- Job: close the top of the rear half of a machine bed, between its two guide rails.
- Datum: rear end of the bed, on its centreline. The cover runs to 3,780 mm, where the next one starts.
- It lies on two beams whose inner edges are 195 mm from the centreline, and on cross members at 54, 780, 1,560, 2,470, 2,830 and 3,560 mm. Each has M6 threads 100 mm either side of the centreline.
- Raised rail seats begin 210 mm from the centreline.
- A lifting roller rises at 2,650 mm and needs an opening 260 long and 300 wide. Two guards fix beside it with M5 screws, 90 mm either side of its middle and 182 mm from the centreline.
- The welded frame's holes scatter by about a millimetre along the bed.
- The tube being cut never rests on this cover. Scale and dust fall on it and need ways through into the bed, which is cleaned out through an opening in its rear end; hands touch the cover's edges.
- 120 a year.

This is a flat cover with many openings and no tube load, so I laser-cut it from 3 mm DC01 and powder coat it. No fold is needed because the beams carry both long edges.

The sheet is 3,780 x 418 mm. That leaves 1 mm to each rail seat and a 14 mm lap on each beam. The twelve M6 holes are slots 9 mm long and 6.6 wide, running along the bed, to take up the frame's scatter.

The roller's opening is 260 x 300 mm with 3 mm corners. Four 6.4 mm holes beside it take M5 clinch nuts, as 3 mm of sheet is too thin for a lasting M5 thread. Nine cross slots of 190 x 25 mm, clear of the cross members, let scale drop into the bed and are cut in the same run. Outline and openings have their edges broken by 0.3 mm for the hands that meet them.

The part in build123d (millimetres):

```python
"""Rear deck."""

from build123d import *

SKIN = 2  # sheet of the machine's thinner covers; this one is DECK_T thick
EDGE_BREAK = 0.3  # of cut sheet edges that a hand meets
LONG_HOLE_PLAY = 3  # of a screw along its slot, under the head
SECTION = 3780
TOP_CROSS_X = (54, 780, 1560, 2470, 2830, 3560, 4000, 4840, 5200, 5850, 6420, 6780, 7190)
DECK_T = 3
DECK_Y = 209
DECK_SCREW_Y = 100
SLOT = (25, 190)
SLOTS_X = [130 + 395 * k for k in range(18) if k not in (6, 12, 16)]
SUPPORTS_X = (2650, 5020, 6600)
PIT = (260, 300)
GUARD_HOLES = [(-90, 182), (90, 182)]
CLEAR = {3: 3.4, 4: 4.5, 5: 5.5, 6: 6.6, 8: 9, 10: 11, 12: 13.5, 16: 17.5}
CLINCH_HOLE = {5: 6.4, 6: 8.7}
CENTRE = [(0, 0)]
CUT = Mode.SUBTRACT


def round_each(centres, pattern):
    return [(x + u, y + v) for x, y in centres for u, v in pattern]


def both(half):
    return -half, half


def drum(d, span, at=CENTRE, plane=Plane.XY, mode=Mode.ADD):
    """Cylinders at the points of a plane, between two levels along its normal."""
    with Locations(*[plane.location * Pos(u, v, sum(span) / 2) for u, v in at]):
        Cylinder(d / 2, abs(span[1] - span[0]), mode=mode)


def holes(at, d, span, plane=Plane.XY):
    drum(d, span, at, plane, CUT)


def prism(corners, span, plane=Plane.XY, r=0, mode=Mode.ADD):
    """A polygon of a plane, its corners rounded by r, between two levels."""
    with BuildSketch(plane.offset(span[0])) as outline:
        Polygon(*corners, align=None)
        if r:
            fillet(outline.vertices(), r)
    extrude(outline.sketch, span[1] - span[0], dir=plane.z_dir, mode=mode)


def panel(us, vs, span, plane=Plane.XY, r=0, mode=Mode.ADD):
    prism([(us[0], vs[0]), (us[1], vs[0]), (us[1], vs[1]), (us[0], vs[1])], span, plane, r, mode)


def slots(at, length, width, span, angle=0, plane=Plane.XY):
    with BuildSketch(plane.offset(span[0])) as outline:
        with Locations(*at):
            SlotOverall(length, width, rotation=angle)
    extrude(outline.sketch, span[1] - span[0], dir=plane.z_dir, mode=CUT)


def break_edges(sheet, t=SKIN):
    """Bevels the outline and the openings of a sheet on both faces."""
    through = {edge for edge in sheet.edges() if abs(edge.length - t) < 0.001}
    rims = {edge for face in sheet.faces() if through & set(face.edges()) for edge in face.edges()} - through
    chamfer([edge for edge in sheet.edges() if edge in rims and not edge.is_closed], EDGE_BREAK)


def long_holes(at, m, span, angle=0, plane=Plane.XY):
    """For the screws of a long sheet: slotted along it, to take up the scatter of the frame's holes."""
    slots(at, m + LONG_HOLE_PLAY, CLEAR[m], span, angle, plane)


span = (0, SECTION)

def own(xs):
    return [(x - span[0], 0) for x in xs if span[0] < x < span[1]]

with BuildPart() as part:
    panel((0, span[1] - span[0]), both(DECK_Y), (0, DECK_T), r=3)
    slots(own(SLOTS_X), SLOT[1], SLOT[0], (0, DECK_T), 90)
    for x, _ in own(SUPPORTS_X):
        panel((x - PIT[0] / 2, x + PIT[0] / 2), both(PIT[1] / 2), (0, DECK_T), r=3, mode=CUT)
        holes([(x + u, side * v) for u, v in GUARD_HOLES for side in (-1, 1)], CLINCH_HOLE[5], (0, DECK_T))
    break_edges(part, DECK_T)
    long_holes(round_each(own(TOP_CROSS_X), [(0, y) for y in both(DECK_SCREW_Y)]), 6, (0, DECK_T))

result = part.part
```
